- Carries the type, serial number, ratings and warnings of an industrial robot, on the side of its cast base.
- Text field: at least 130 × 95 mm, clear of any fixings.
- Seat: a flat cast pad, 259 × 129 mm. Measured from its centre, it has M3 threads, 7 mm deep, at ±70 mm across and ±52 mm up.
- No load beyond handling and wiping. Indoors, with carton dust and some grease; it must stay legible for the robot's life.
- Edges must be safe to touch. Small parts are deburred in bulk in a vibratory trough, and must come out flat.
- 400 a year.

The pad and its threads set the pattern, so I only choose the sheet and its outline. A plate of 152 × 116 mm leaves 6 mm from each hole's centre to the edges and lies well inside the pad. Between the screw heads there is more than the 130 mm asked for the text.

I take 5052 aluminium, which doesn't rust and can be anodised to a hard, wipeable surface. It is cut by laser with its four 3.4 mm holes, so it needs no tool of its own. The thickness comes from deburring rather than load: 1.2 mm is stiff enough to go through the trough without bending, where thin label foil would crumple. The corners have a 4 mm radius, so that none catches a sleeve or a cloth.

CAD program (FreeCAD, mm):

```python
"""Rating plate."""

import FreeCAD as App
import Part
from FreeCAD import Vector


def grid(xs, ys, z=0):
    return [(x, y, z) for x in xs for y in ys]


def both(size):
    return (-size, size)


CLEAR = {3: 3.4}
NAME_PLATE, NAME_PLATE_SCREWS = (152, 116, 1.2), grid(both(70), both(52))

width, height, thickness = NAME_PLATE
plate = Part.makeBox(width, height, thickness, Vector(-width / 2, -height / 2, 0))
corners = [e for e in plate.Edges if e.BoundBox.ZLength > thickness / 2]
plate = plate.makeFillet(4, corners)

holes = [Part.makeCylinder(CLEAR[3] / 2, thickness + 2, Vector(x, y, z - 1)) for x, y, z in NAME_PLATE_SCREWS]
result = plate.cut(holes)
Part.show(result)
```
